- The gripping half of a snow track. One band lies on each side of a steel chain that carries the pull; two of this hand to a vehicle, 100 a year.
- Datum: the band's inner edge, beside the chain; widths run outward, in mm.
- 44 cross pins, 3 thick and 16.5 apart, pass through the band. Edge plates close the pins at 34.4.
- Wheels 38 across run on its inside, 3.5 within the pins' line. Their rims lie between 14.9 and 26.4, and must guide the track sideways.
- A sprocket rim, from 0.2 to 5.8, drives the band through 21 pockets, each up to 8.5 deep from the pins' line.
- Drive force: up to 91 N on each band.
- It bends round a 22.5 radius at the pins, in wet snow at -20 °C.

The band must bend round the sprocket and the wheels in hard frost and still bite. Natural rubber stays supple at -20 °C, and moulding forms belt, cleats and lugs in one piece.

The belt is only 2.5 mm thick and lies just inside the pins' line, so it bends easily round the wheels. A cleat surrounds each pin and stands 8 mm out from the pins' line. Three cuts divide it into four studs, which dig in separately. The pins' holes are 2.9 mm, so the rubber grips the 3 mm pins.

Inside, a lug under every pin stands 4.5 mm proud. It tapers from root to tip, so it enters and leaves the sprocket's pockets freely. The lugs run past the sprocket's rim to 14.4 mm and end 0.5 mm from the wheels' rims. Those ends guide the track, and they slope so that a wheel pushed sideways slides back instead of climbing.

The part in build123d (millimetres):

```python
"""Right band."""

from functools import cache
from math import acos, atan2, cos, degrees, dist, pi, radians, sin, sqrt, tan
from build123d import *

X, Y, Z = Vector(1, 0, 0), Vector(0, 1, 0), Vector(0, 0, 1)
CUT = Mode.SUBTRACT


def polar(r, angle, centre=(0, 0)):
    return centre[0] + r * cos(radians(angle)), centre[1] + r * sin(radians(angle))


def bearing_of(a, b):
    """The direction from a to b in their plane, in degrees."""
    return degrees(atan2(b[1] - a[1], b[0] - a[0]))


REAR_HUB_Z = 94
TRACK_PITCH = 16.5
TRACK_LINKS = 44
SPROCKET_TEETH = 21
SPROCKET_R = TRACK_PITCH / 2 / sin(pi / SPROCKET_TEETH)
WHEEL_R, BAND_IN, BAND_T, CLEAT_H, LUG_H = 19, 3.5, 2.5, 8, 4.5
SAG_AT = 78  # the top run hangs lowest this far ahead of the sprocket
WHEEL_Z = WHEEL_R + BAND_IN + CLEAT_H - REAR_HUB_Z
FRONT_IDLER, REAR_IDLER = (-167, -12), (100, -41)
ROAD_WHEELS = [(-97 + 65 * k, WHEEL_Z) for k in range(3)]
FRAME_OUT = 21
BAND_Y, STUDS = (7.6, 42), 4
WHEEL_GAP, LUG_PLAY, LUG_LEAD = 1.5, 0.5, 1.2  # from a wheel's rim to the frame and to the lugs; the slope of a lug's end
LUG_W = FRAME_OUT + WHEEL_GAP - LUG_PLAY - BAND_Y[0]
BAND_HOLE = 2.9


def spot(point, along=Z, across=None):
    """The place whose z axis runs from point along a direction."""
    return Location(Plane(Vector(point), x_dir=across, z_dir=along))


def at(place, *point):
    return (place * Pos(*point)).position


def way(place, direction):
    return at(place, *direction) - place.position


def tangents(discs):
    """For a band that runs anticlockwise round discs (u, v, r): the direction of its outward normal on each straight. r < 0: the band passes on the other side."""
    return [bearing_of(a, b) - degrees(acos((a[2] - b[2]) / dist(a[:2], b[:2]))) for a, b in zip(discs, discs[1:] + discs[:1])]


def wrap(*discs):
    """The face inside that band: straights and tangent arcs."""
    discs, edges = list(discs), []
    normals = tangents(discs)
    for k, (u, v, r) in enumerate(discs):
        before, after, beyond = normals[k - 1], normals[k], discs[(k + 1) % len(discs)]
        turn = (after - before) % 360 if r > 0 else -((before - after) % 360)
        if r and 1e-6 < abs(turn) < 359.999:
            edges.append(Edge.make_three_point_arc(*(polar(r, before + f * turn, (u, v)) for f in (0, 0.5, 1))))
        edges.append(Edge.make_line(polar(r, after, (u, v)), polar(beyond[2], after, beyond)))
    return Face(Wire(edges))


def outline(points, r=0):
    """A polygon whose corners are rounded by r, or by their own third number."""
    ends = []
    for a, p, b in zip(points[-1:] + points[:-1], points, points[1:] + points[:1]):
        radius, corner = p[2] if len(p) > 2 else r, Vector(*p[:2])
        back, on = (Vector(*a[:2]) - corner).normalized(), (Vector(*b[:2]) - corner).normalized()
        half = radians(back.get_angle(on)) / 2
        crown = corner + (back + on).normalized() * (radius / sin(half) - radius) if radius else None
        ends.append((corner + back * (radius / tan(half)), crown, corner + on * (radius / tan(half))))
    edges = []
    for (start, crown, end), following in zip(ends, ends[1:] + ends[:1]):
        if crown is not None:
            edges.append(Edge.make_three_point_arc(start, crown, end))
        if (following[0] - end).length > 1e-6:
            edges.append(Edge.make_line(end, following[0]))
    return Face(Wire(edges))


def both_sides(points, axis=1):
    """Half an outline and its mirror image, with that coordinate turned round."""
    return points + [tuple(-c if k == axis else c for k, c in enumerate(p)) for p in points[::-1] if p[axis]]


def slab(axis, shapes, start, end, mode=Mode.ADD, frame=Location()):
    """Extrudes outlines along x (drawn in y, z), y (drawn in x, z) or z (drawn in x, y)."""
    along, across, normal = dict(x=(X, Y, X), y=(Y, X, -Y), z=(Z, X, Z))[axis]
    with BuildSketch(Plane(at(frame, *(along * min(start, end))), x_dir=way(frame, across), z_dir=way(frame, normal))) as sketch:
        add(shapes)
    extrude(sketch.sketch, amount=abs(end - start), dir=way(frame, along), mode=mode)


def revolved(profile):
    """The solid of a closed profile of (diameter, z); a third number is the radius of the arc that leads to that point, negative if it runs clockwise."""
    edges = []
    for a, b in zip(profile[-1:] + profile[:-1], profile):
        p, q = (a[0] / 2, a[1]), (b[0] / 2, b[1])
        if len(b) > 2:
            rise = abs(b[2]) - sqrt(max(b[2] ** 2 - dist(p, q) ** 2 / 4, 0))
            crown = polar(rise, bearing_of(p, q) - (90 if b[2] > 0 else -90), ((p[0] + q[0]) / 2, (p[1] + q[1]) / 2))
            edges.append(Edge.make_three_point_arc(*((r, 0, z) for r, z in (p, crown, q))))
        elif dist(p, q) > 1e-9:
            edges.append(Edge.make_line((p[0], 0, p[1]), (q[0], 0, q[1])))
    return Solid.revolve(Face(Wire(edges)), 360, Axis.Z)


def hollow(points, along, profile):
    """Cuts a round hole, given as (diameter, depth), at each point."""
    cutter = revolved([(0, profile[0][1]), *profile, (0, profile[-1][1])])
    add([spot(p, along) * cutter for p in points], mode=CUT)


def drilled(points, along, d, depth):
    hollow(points, along, [(d, 0), (d, depth)])


def on_y(points, y):
    return [(x, y, z) for x, z in points]


def track_discs(sag):
    """What the pins run round, anticlockwise; the top run hangs by sag."""
    r, radius = WHEEL_R + BAND_IN, 110
    up = tangents([(0, 0, SPROCKET_R), (*FRONT_IDLER, r)])[0]
    return [(0, 0, SPROCKET_R), (*polar(SPROCKET_R + radius - sag, up, polar(SAG_AT, up + 90)), -radius), (*FRONT_IDLER, r), (*ROAD_WHEELS[0], r), (*ROAD_WHEELS[2], r), (*REAR_IDLER, r)]


def along_track(discs, run):
    """The point and the outward direction at a length along the pins' line, from the sprocket's topmost pocket."""
    normals, first = tangents(discs), 360 / SPROCKET_TEETH * round(SPROCKET_TEETH / 4)
    run -= radians(normals[0] - first) * SPROCKET_R
    if run < 0:
        return polar(SPROCKET_R, normals[0] + degrees(run / SPROCKET_R)), normals[0] + degrees(run / SPROCKET_R)
    while True:
        for k, (a, b) in enumerate(zip(discs, discs[1:] + discs[:1])):
            p, q, normal = polar(a[2], normals[k], a), polar(b[2], normals[k], b), normals[k]
            if run <= dist(p, q):
                return polar(run, normal + 90, p), normal
            run -= dist(p, q)
            arc = radians((normals[(k + 1) % len(discs)] - normal) * (1 if b[2] > 0 else -1) % 360) * abs(b[2])
            if run <= arc:
                return polar(b[2], normal + degrees(run / b[2]), b), normal + degrees(run / b[2])
            run -= arc


def halve(miss, low, high):
    for _ in range(40):
        low, high = (low, (low + high) / 2) if miss((low + high) / 2) > 0 else ((low + high) / 2, high)
    return low


def laid_pins(sag):
    discs, runs = track_discs(sag), [0]
    for _ in range(TRACK_LINKS):
        last = along_track(discs, runs[-1])[0]
        runs.append(halve(lambda run: dist(last, along_track(discs, run)[0]) - TRACK_PITCH, runs[-1], runs[-1] + 1.2 * TRACK_PITCH))
    return [along_track(discs, run) for run in runs]


@cache
def track_sag():
    """The sag at which the links just close."""
    return halve(lambda sag: (pins := laid_pins(sag))[-1][0][0] - pins[0][0][0], 1, 16)


@cache
def track_pins():
    return laid_pins(track_sag())[:-1]


def track_line(out):
    return wrap(*((u, v, r + out) for u, v, r in track_discs(track_sag())))


def at_pin(pin, points):
    """Points that are given along the track and outward from a pin."""
    return [(*polar(u, pin[1] + 90, polar(v, pin[1], pin[0])), *rest) for u, v, *rest in points]


LUG = [(2.9, 1 - BAND_IN), (1.5, -BAND_IN - LUG_H, 0.8)]
CLEAT = [(4.3, -2.6), (3.3, 1.5, 4), (2.1, CLEAT_H, 1.2)]


@cache
def make_band():
    """The rubber half of a track. The drive lugs reach from y = 0, beside the steel links, to the wheels, whose rims guide them."""
    width, pins = BAND_Y[1] - BAND_Y[0], track_pins()
    stud, tip, end = width / STUDS, -BAND_IN - LUG_H, LUG_W + LUG_LEAD
    with BuildPart() as lug:
        slab("y", outline(both_sides(LUG, 0)), 0, end)
        slab("x", outline([(end, LUG_H - BAND_IN), (LUG_W - LUG_LEAD, tip), (end, tip)]), -TRACK_PITCH / 2, TRACK_PITCH / 2, CUT)
    with BuildPart() as part:
        slab("y", track_line(BAND_T - BAND_IN) - track_line(-BAND_IN), 0, width)
        slab("y", [outline(at_pin(pin, both_sides(CLEAT, 0))) for pin in pins], 0, width)
        for k in range(1, STUDS):
            slab("y", track_line(CLEAT_H + 2) - track_line(4.4), k * stud - 1.1, k * stud + 1.1, CUT)
        add([Pos(u, 0, v) * Rot(0, 90 - outward, 0) * lug.part for (u, v), outward in pins])
        drilled(on_y([pin[0] for pin in pins], 0), Y, BAND_HOLE, width)
    return part.part


result = make_band()
```
